Joins a drone's leg to the underside of its frame plate. 1,200 a year.

Datum: the point where the leg's axis meets the plate's underside; x points outboard.
- Leg: 20 mm tube, leaning outboard by 20 degrees. Its upper end is 5.5 mm down the axis from the datum.
- The leg has a 3.4 mm cross hole for an M3 bolt, fore and aft, 30 mm down the axis.
- M4 screws come down through the plate at (−19, 0), (2, −18) and (2, 18).
- A hard landing pushes up with 277 N at the leg's foot, 185 mm outboard.
- Mud, pesticide, hosing.

A leaning tube under a level plate gives an awkward shape to mill, and 1,200 a year will pay for a die. So it is cast in A380, with the fits machined afterwards.

The landing makes 277 N × 185 mm = 51 N m. It presses the flange's outboard edge on the plate and pulls the inboard screw. They are about 36 mm apart, so that screw sees 1.4 kN, which an M4 carries. The flange is 5 mm thick and tapped, seven turns for each screw, and it narrows to a rounded lobe at each.

The tube goes 36 mm deep into a 20.1 mm bore in a 26 mm barrel, with a wall of about 3 mm. Its end stands on a shoulder, so the landing's push doesn't hang on the cross bolt. Above the shoulder a cast hole takes out metal that does nothing. The barrel tapers by 1 degree for the die, and the bore has a 0.5 mm lead-in.

The part in CadQuery (millimetres):

```python
"""Leg socket. The origin is the datum, but z runs up the leg, so the plate's underside lies tilted by 20 degrees."""

import math
import cadquery as cq

ARM_Z = 550
CLEAR = {3: 3.4, 4: 4.5, 5: 5.5}  # clearance holes
SLIP = 0.1
LEAD_IN = 0.5  # chamfer where one piece enters another
PLATE_T = 3
ROOT_H = 44
LEG_SPLAY = 20
LEG_D = 20
LEG_L = 521
FOAM_D = 36
PLATE_Z = ARM_Z - ROOT_H / 2 - PLATE_T
LEG_REACH = (PLATE_Z - FOAM_D / 2) / math.cos(math.radians(LEG_SPLAY))
FITTING_D = 26
LEG_SOCKET_L, LEG_FLANGE_T, LEG_LOBE, LEG_BOLT = 42, 5, 6.5, 30
LEG_CORE, LEG_CORE_AT = (15.5, 17), (-11, 9)  # the cast hole above the shoulder that the leg stands on
LEG_SCREWS = [(-19, 0), (2, -18), (2, 18)]
LEG_TAP = 4
TEE_FLOOR = 13
UP = (0, 0, 1)

SIN, COS = math.sin(math.radians(LEG_SPLAY)), math.cos(math.radians(LEG_SPLAY))
LEVEL = cq.Plane(origin=(0, 0, 0), xDir=(COS, 0, -SIN), normal=(SIN, 0, COS))  # the plate's axes, seen from a leg
LEG_BORE = LEG_D + SLIP
LEG_FOOT = LEG_REACH - TEE_FLOOR
LEG_SEAT_DEPTH = round(LEG_SOCKET_L - LEG_FOOT + LEG_L, 2)
SOCKET_PAD = FITTING_D / 2 + 0.27


def leg_socket_form():
    flange = (
        cq.Sketch()
        .circle(FITTING_D / 2 + 3.5)
        .push([(x * COS, y) for x, y in LEG_SCREWS])
        .circle(LEG_LOBE + 0.5)
        .reset()
        .clean()
        .vertices()
        .fillet(8)
        .reset()
    )
    length = LEG_SOCKET_L + 12
    barrel = cq.Solid.makeCone(
        FITTING_D / 2,
        FITTING_D / 2 + length * math.tan(math.radians(1)),
        length,
        cq.Vector(0, 0, -LEG_SOCKET_L),
        cq.Vector(*UP),
    )
    above_flange = cq.Workplane(LEVEL).workplane(offset=-LEG_FLANGE_T).rect(120, 120).extrude(60)
    above_plate = cq.Workplane(LEVEL).rect(120, 120).extrude(60)
    return (
        cq.Workplane("XY", origin=(0, 0, 12))
        .placeSketch(flange)
        .extrude(-26, taper=1.5)
        .intersect(above_flange)
        .union(cq.Workplane(obj=barrel))
        .cut(above_plate)
    )


def leg_socket_core():
    return cq.Workplane(
        obj=cq.Solid.makeCone(
            LEG_CORE[0] / 2,
            LEG_CORE[1] / 2,
            LEG_CORE_AT[1] - LEG_CORE_AT[0],
            cq.Vector(0, 0, LEG_CORE_AT[0]),
            cq.Vector(*UP),
        )
    )


r, mouth, shoulder = LEG_BORE / 2, -LEG_SOCKET_L, LEG_SEAT_DEPTH - LEG_SOCKET_L
bore = (
    cq.Workplane("XZ")
    .polyline([(0, mouth), (r + LEAD_IN, mouth), (r, mouth + LEAD_IN), (r, shoulder), (0, shoulder + 0.6 * r)])
    .close()
    .revolve(360, (0, 0, 0), (0, 1, 0))
)
screws = cq.Workplane(LEVEL).pushPoints(LEG_SCREWS).circle(LEG_TAP / 2).extrude(-LEG_FLANGE_T)
bolt = cq.Workplane("XZ").center(0, -LEG_BOLT).circle(CLEAR[3] / 2).extrude(SOCKET_PAD, both=True)

result = leg_socket_form().cut(leg_socket_core()).cut(bore).cut(screws).cut(bolt)
```
